Middle one of three nested gear wheels that drive a robot's wrist. z runs forward along the common axis, from the rear face of this wheel's teeth.

- Pinion: module 2, 43 teeth, 115 mm off the axis, from z = −1 to 19.
- Carries a hollow shaft, 38 mm across, from z = 26 forward, with a key 8 × 5 × 32 mm at z = 30 to 62.
- Turns on the inner shaft through a bearing 20 × 47 × 14 mm at z = 10 to 24; a seal 47 mm outside lies at z = 0 to 7.
- Carries the outer wheel's bearing, 55 × 72 × 9 mm, at z = 26 to 35. That wheel's seal runs on 50 mm at z = 37 to 45.
- Room: outer wheel's teeth begin at z = 26; its bore is 56 mm up to z = 66.
- 41 N·m peak, 1,790 rpm, in grease.
- 400 a year.

The 115 mm centre distance and the 43-tooth pinion leave 72 teeth: 2 × (72 + 43) / 2 = 115. Peak torque puts 41 / 0.072 = 570 N on the teeth, so an 18 mm face is ample, and the 20 mm pinion covers it with 1 mm over at each side.

The rest is a stepped hub. The two bearings sit one behind the other, not one inside the other, which keeps 6.5 mm of steel round the 47 mm bore. That bore takes both the seal and the bearing.

The shaft is shrunk into the 38 mm bore against a small shoulder, with the key as well. The keyway runs right through and leaves 3.3 mm at its corners under the 50 mm seal track. It must be filled with sealant at assembly.

16MnCr5 is turned, keyed, hobbed, case-hardened and ground, so teeth and seal track are both hard. A 1.5 mm lead at the front end guides the seal's lip on.

The model, in CadQuery:

```python
"""J5 wheel."""

import math
import cadquery as cq

EDGE = 0.5  # chamfer on turned ends
PRESS = 0.012  # interference of a bearing's one tight ring, k5 or M6
KEY_PLAY = 0.3  # over a key's back
BACKLASH = 0.1  # off each gear's teeth

MODULE, TEETH, GEAR_END = 2, 72, 18
TIP_R = MODULE * (TEETH + 2) / 2
LENGTH = 64
MIDDLE_D = 38
KEY_WIDTH, KEY_HEIGHT, KEY_SEAT = 8, 5, 3  # DIN 6885 A, of the low form, for tubes; seat: its depth in the shaft
B6204_OUTER = 47
B6811_BORE = 55
HUB_SEAL_BORE = 50
SEAL_LEAD = 1.5  # a cone that leads a lip seal on


def half_tooth(module, teeth, r, backlash):
    """Half the angle of a 20 degree involute tooth at radius r."""
    pitch, pressure = module * teeth / 2, math.radians(20)
    here = math.acos(min(1, pitch * math.cos(pressure) / r))
    return (math.pi * module / 2 - backlash) / (2 * pitch) + math.tan(pressure) - pressure - math.tan(here) + here


def tooth_space(m, teeth, start, end):
    """The gap next to the tooth on +x."""
    pitch, gap = m * teeth / 2, math.pi / teeth
    radii = (pitch - m, pitch, pitch + 1.15 * m)

    def flank(r, k, less=0.0):
        a = gap + k * (gap - half_tooth(m, teeth, r, BACKLASH) - less / r)
        return r * math.cos(a), r * math.sin(a)

    left, right = ([flank(r, k) for r in radii] for k in (1, -1))
    root = [flank(pitch - 1.25 * m, k, 0.16 * m) for k in (-1, 1)]
    return (
        cq.Workplane("XY", origin=(0, 0, start - 0.5))
        .moveTo(*left[0])
        .threePointArc(left[1], left[2])
        .lineTo(*right[2])
        .threePointArc(right[1], right[0])
        .lineTo(*root[0])
        .lineTo(*root[1])
        .close()
        .extrude(end - start + 1)
    )


bearing_r = (B6811_BORE + PRESS) / 2
seal_r = HUB_SEAL_BORE / 2
pocket_r = (B6204_OUTER - PRESS) / 2
bore_r = MIDDLE_D / 2

outside = [
    (TIP_R - EDGE, 0), (TIP_R, EDGE), (TIP_R, GEAR_END - EDGE), (TIP_R - EDGE, GEAR_END),
    (30, GEAR_END), (30, 26 - EDGE), (30 - EDGE, 26),
    (bearing_r, 26), (bearing_r, 35 - EDGE), (bearing_r - EDGE, 35),
    (seal_r, 35), (seal_r, LENGTH - 2 * SEAL_LEAD), (seal_r - SEAL_LEAD, LENGTH),
]
inside = [
    (pocket_r + EDGE, 0), (pocket_r, EDGE), (pocket_r, 24),
    (17.5 + EDGE, 24), (17.5, 24 + EDGE), (17.5, 26 - EDGE), (17.5 + EDGE, 26),
    (bore_r, 26), (bore_r, LENGTH - EDGE), (bore_r + EDGE, LENGTH),
]
wheel = cq.Workplane("XZ").polyline(outside + inside[::-1]).close().revolve(360, (0, 0, 0), (0, 1, 0))

# the hub's keyway toward +x
reach = bore_r - KEY_SEAT + KEY_HEIGHT + KEY_PLAY
wheel = wheel.cut(
    cq.Workplane("XY", origin=(0, 0, -1)).rect(reach, KEY_WIDTH).extrude(LENGTH + 2).translate((reach / 2, 0, 0))
)

# the teeth, one of them on +x
cutter = tooth_space(MODULE, TEETH, 0, GEAR_END).val()
spaces = cq.Workplane("XY").polarArray(0, 0, 360, TEETH).eachpoint(lambda loc: cutter.moved(loc))
wheel = wheel.cut(spaces)

result = wheel
```
